A toy climbs walls by suction, and this piece limits the air that leaks in under its base. It must follow the wall while sliding over it, including small joints, at 900 Pa below room pressure. We want at least 3.5 N of pull from the area it encloses.

Datum in mm: x from the centre line, y toward the tail, z up from the wall. It fixes to the base's flat underside at z 1.6. Two round glides, 4.0 dia, stand down from that face at (±5,-21). The air inlet is 16 dia at (0,39).

Stay inboard of the tyres, whose inner faces are at x ±24.7, and ahead of the switch openings, which begin at y 59.4. The base's nose ends at y -38. Dry rooms, dust and hair. 200,000 a year.

The pull sets the outline. 3.5 N at 900 Pa needs 39 cm², and the room between tyres, nose and switches allows a piece 47.2 x 92.5 mm. Its lip touches the wall about 1.2 mm inside that edge and encloses about 40 cm², so 3.6 N.

It has to give way to the wall without lifting the tyres, so I use soft PVC film, 0.3 mm thick, vacuum formed over a low tool. The flat middle is stuck to the base. From there the lip slopes down 1.3 mm over 6.3 mm to the wall's plane. The last millimetre turns up by 0.4 mm, so that the edge rides over joints instead of catching.

The lip's corners are rounded at 10 mm, while the film outside them is trimmed square. Two 4.2 mm holes fit over the glides and place the skirt for gluing. The hole at the inlet is 18 mm, 1 mm clear all round.

The model, in CadQuery:

```python
"""Skirt. Airtight film of soft, matt PVC (100 MPa), stuck on over its whole flat middle. The lip slopes down to the tyres' plane and is bent
against the wall as they flatten; suction closes 0.6 more. Its rim turns up, so that it rides over joints."""

import cadquery as cq

SIDES = (1, -1)  # left, right
FAN_Y = 39.0
INLET_D = 16.0
BASE_Z = 1.6
SKIRT_OUTLINE, SKIRT_T, SKIRT_CORNER = [(23.6, -34.5), (23.6, 58)], 0.3, 10.0  # trimmed square outside its round lip
SKIRT_SECTION = [(0, 0.4), (1, 0), (1.4, 0), (7.7, BASE_Z - SKIRT_T)]  # the lip's underside: in from the outline, height
GLIDES = [(side * 5, -21) for side in SIDES]
GLIDE_D = 4.0
SKIRT_HOLES = [(0, FAN_Y, INLET_D + 2), *((x, y, GLIDE_D + 0.2) for x, y in GLIDES)]  # x, y, diameter

WIDTH = 2 * SKIRT_OUTLINE[0][0]
LENGTH = SKIRT_OUTLINE[1][1] - SKIRT_OUTLINE[0][1]
MIDDLE_Y = (SKIRT_OUTLINE[0][1] + SKIRT_OUTLINE[1][1]) / 2


def prism(margin, z0, z1):
    """An upright block on the outline, widened by the margin."""
    return (
        cq.Workplane("XY", origin=(0, MIDDLE_Y, z0))
        .rect(WIDTH + 2 * margin, LENGTH + 2 * margin)
        .extrude(z1 - z0)
    )


def skirt_form(lift, back):
    """A block from the plane at back up to the skirt's underside, or to its top if lifted by the film's thickness."""
    def ring(inside, z):
        return (
            cq.Sketch()
            .rect(WIDTH - 2 * inside, LENGTH - 2 * inside)
            .vertices()
            .fillet(SKIRT_CORNER - inside)
            .moved(cq.Location(cq.Vector(0, 0, z + lift)))
        )

    rim, low, foot, top = [ring(inside, z) for inside, z in SKIRT_SECTION]
    plane = cq.Workplane("XY", origin=(0, MIDDLE_Y, 0))
    hollow = plane.placeSketch(low, rim).loft(ruled=True)
    middle = plane.placeSketch(foot, top).loft(ruled=True)
    return prism(4, back, SKIRT_SECTION[0][1] + lift).cut(hollow).union(middle)


skirt = skirt_form(SKIRT_T, -1).cut(skirt_form(0, -2)).intersect(prism(0, -1, 3))
for x, y, d in SKIRT_HOLES:
    skirt = skirt.cut(cq.Workplane("XY").center(x, y).circle(d / 2).extrude(3))

result = skirt
```
